- The gripping face of a small robot jaw; two identical ones face each other. 6,000 a year.
- Datum: the jaw's pivot, with y towards the other jaw and z up to the tip. Closed, the two pads must meet at y 9.
- It sits on the inner face of a blade that leans 21° inward, at y 5.1 where z is 51. The blade is about 29 mm wide there and ends at z 57. Below the pad it swells inward, behind a recess in its outer face; the swelling's top edge is 14 mm wide, at y 3.6, z 41.4.
- A window through the blade is centred at z 51. From the inside, seen along y, it is an oval of 15.8 × 5.1 mm for 1.1 mm, then opens to 17.4 × 6.7 mm.
- Work: thin card up to blocks and round parts 50 mm across. The jaw tilts outward as it opens, by about 27° at 50 mm.
- Each pad presses with 5.6 N, and 17 N if the motor stalls. Together they resist 6 N sideways.
- Must be changed by hand, without glue.

Friction does the holding, so the material comes first: silicone, pressed in a mould. I expect 0.8 against clean work but count on 0.6, still to be tested.

One flat face can't suit a jaw that tilts. At the top is a lip with a land 4.5 mm high, which meets its twin at y 9 and pinches card; a 45° lead-in above it helps it over an edge. Below the lip the face falls back at 40° into a hollow, then at 10° to a heel. The land's lower edge and the heel are 2.5 mm apart in depth and 4.7 mm in height, so both touch a flat side at 28°, where a 50 mm block puts the jaw with this lip.

The blade's swelling sets the land's height. With a land of only 1.1 mm, the side of a 50 mm block would lie at y 2.8 where the swelling stands at y 3.6: a block that reached more than 3 mm below the heel would rest on hard plastic, and the pad would stay 0.8 mm clear. With 4.5 mm the side passes the swelling at y 4.1, 0.5 mm clear, and the block can reach about 18 mm below the heel before it meets the jaw's arms. The price is a shallow hollow, 2.1 mm behind the lip at its corner. It takes round parts from about 5 mm across; the lands pinch thinner ones. Large round parts rest on the same two edges as a block. Two small grooves cross the upper flank and one the lower, which is only 2.2 mm long.

The pad is 23 × 10.6 mm. On its back a plug squeezes through the window, and its 17.4 × 6.7 mm head springs out behind the ledge. The neck is 0.1 mm short, so the head stays drawn tight.

The part in build123d (millimetres):

```python
"""Grip pad. Its lip pinches flat work, and hooks over round work that lies in the hollow; its plug holds it in the blade's window."""

import math
from build123d import *

MODULE = 1.0
TEETH = 18
PIVOT_Y = MODULE * TEETH / 2
BLADE_Z = 20.3
TIP_Z = 57.1
BLADE_Y = -9.9
TIP_Y = 4.5
BLADE_T = 3.0
OVAL_Z, OVAL_L, OVAL_H, OVAL_BEVEL, OVAL_DEPTH = 51.0, 18.9, 8.2, 0.75, 0.7
OVAL_LEDGE, OVAL_LEDGE_DEPTH, PAD_PRELOAD = 0.8, 1.9, 0.1  # the pad's head is drawn against a ledge all round the window
PAD_L, PAD_H, PAD_R, PAD_PITCH, PAD_GROOVE = 23.0, 10.6, 4.0, 1.4, 0.3
PAD_LEAD, PAD_LAND = 1.4, 4.5  # the lip: a 45 degree lead-in, and a land that meets the other pad's, high enough to keep a 50 mm block off the blade
PAD_HOOK, PAD_FLANK, PAD_HEEL = 40, 3.3, 10  # the hollow under the lip: angle and length of its upper flank, angle of its lower one
BLADE_LEAN = math.atan2(TIP_Y - BLADE_Y, TIP_Z - BLADE_Z)


def polar(radius, angle):
    return radius * math.cos(math.radians(angle)), radius * math.sin(math.radians(angle))


def blade_y(z):
    return BLADE_Y + (z - BLADE_Z) * math.tan(BLADE_LEAN)


def blade_plane(depth, z=BLADE_Z, lean=BLADE_LEAN):
    """A plane that leans like the blade, depth behind its outer face, with its origin at height z."""
    return Plane((0, blade_y(z) + depth, z), x_dir=(1, 0, 0), z_dir=(0, -math.cos(lean), math.sin(lean)))


def oval(depth, inset):
    with BuildSketch(blade_plane(depth, OVAL_Z)) as window:
        SlotOverall(OVAL_L - 2 * inset, (OVAL_H - 2 * inset) / math.cos(BLADE_LEAN))
    return window.sketch


def oval_plug(ledge_depth):
    """What lies in the window: a head behind the ledge, and a neck that passes through it."""
    with BuildPart() as plug:
        loft([oval(OVAL_DEPTH, OVAL_BEVEL), oval(ledge_depth, OVAL_BEVEL + 0.03)], ruled=True)
        loft([oval(ledge_depth, OVAL_BEVEL + OVAL_LEDGE), oval(BLADE_T, OVAL_BEVEL + OVAL_LEDGE + 0.03)], ruled=True)
    return plug.part


def pad_profile():
    """y, z of the gripping face from the top down: lead-in, lip, hollow, heel."""
    top, low = OVAL_Z + PAD_H / 2, OVAL_Z - PAD_H / 2
    lip = top - PAD_LEAD - PAD_LAND
    fall, depth = polar(PAD_FLANK, PAD_HOOK)
    heel = PIVOT_Y - depth - (lip - fall - low) * math.tan(math.radians(PAD_HEEL))
    return [(PIVOT_Y - PAD_LEAD, top), (PIVOT_Y, top - PAD_LEAD), (PIVOT_Y, lip), (PIVOT_Y - depth, lip - fall), (heel, low)]


face = pad_profile()
with BuildPart() as pad:
    with BuildSketch(Plane.YZ):
        Polygon((0, face[0][1]), *face, (0, face[-1][1]), align=None)
        for flank, angle, grooves in ((face[2:4], PAD_HOOK, 2), (face[3:5], PAD_HEEL, 1)):  # the lower flank has room for one
            with Locations(Location([sum(v) / 2 for v in zip(*flank)], -angle)):
                with GridLocations(0, PAD_PITCH, 1, grooves):
                    RegularPolygon(PAD_GROOVE, 4, mode=Mode.SUBTRACT)
    extrude(amount=PAD_L, both=True)
    with BuildSketch(Plane.XZ):
        with Locations((0, OVAL_Z)):
            RectangleRounded(PAD_L, PAD_H, PAD_R)
    extrude(amount=-PIVOT_Y - 1, taper=1, mode=Mode.INTERSECT)
    split(bisect_by=blade_plane(BLADE_T), keep=Keep.BOTTOM)
    add(oval_plug(OVAL_LEDGE_DEPTH + PAD_PRELOAD))

result = pad.part
```
